- Seal the space between a fan tray and the air filter above it, so that all the fan's air goes through the filter.
- Datum: centre of the tray's floor.
- The tray is 508 x 210.4 mm inside. Its corners are open slits. The filter, 520 x 210 mm, rests on ledges that hold its underside 16.5 mm above the tray's floor. The tray is screwed up under a roof, which holds the filter down through a 6 mm foam gasket squeezed to 4 mm.
- The fan blows up through a 116 mm hole at the centre; nuts stand at 52.5 mm each way from it.
- Pressure: up to 150 Pa.
- The filter is changed from time to time; this part stays with the tray.
- 300 a year, with no moulds.

The tray's corners leak, so the seal has to be the wall itself: one closed ring from the tray's floor up to the filter. Closed-cell foam does that without any corner joint.

The gap is 16.5 mm. I cut the ring from 25 mm sheet, which the filter squeezes by a third: (25 - 16.5) / 25 = 34%. That takes up unevenness in frame and tray, while the ledges, not the foam, set the height.

Outside it is 508 x 208 mm, so the tray's ends and sides keep it in place. The band is 11 mm wide, leaving an opening of 486 x 186 mm, well clear of fan and nuts. A flat outline is laser cut without a tool. The ring is bonded to the tray.

CAD program (FreeCAD, mm):

```python
"""Plenum gasket."""

import FreeCAD as App
import Part
from FreeCAD import Vector

FILTER = (520, 210, 22)
LEDGE = 6


def pads(w, h, r, thick):
    box = Part.makeBox(w, h, thick, Vector(-w / 2, -h / 2, 0))
    corners = [e for e in box.Edges if e.BoundBox.ZLength > thick / 2]
    return box.makeFillet(r, corners)


thick = 25
inset = LEDGE

outer = pads(FILTER[0] - 2 * inset, FILTER[1] - 2, 2, thick)
inner = pads(FILTER[0] - 2 * inset - 22, FILTER[1] - 24, 2, thick)

result = outer.cut(inner)
Part.show(result)
```
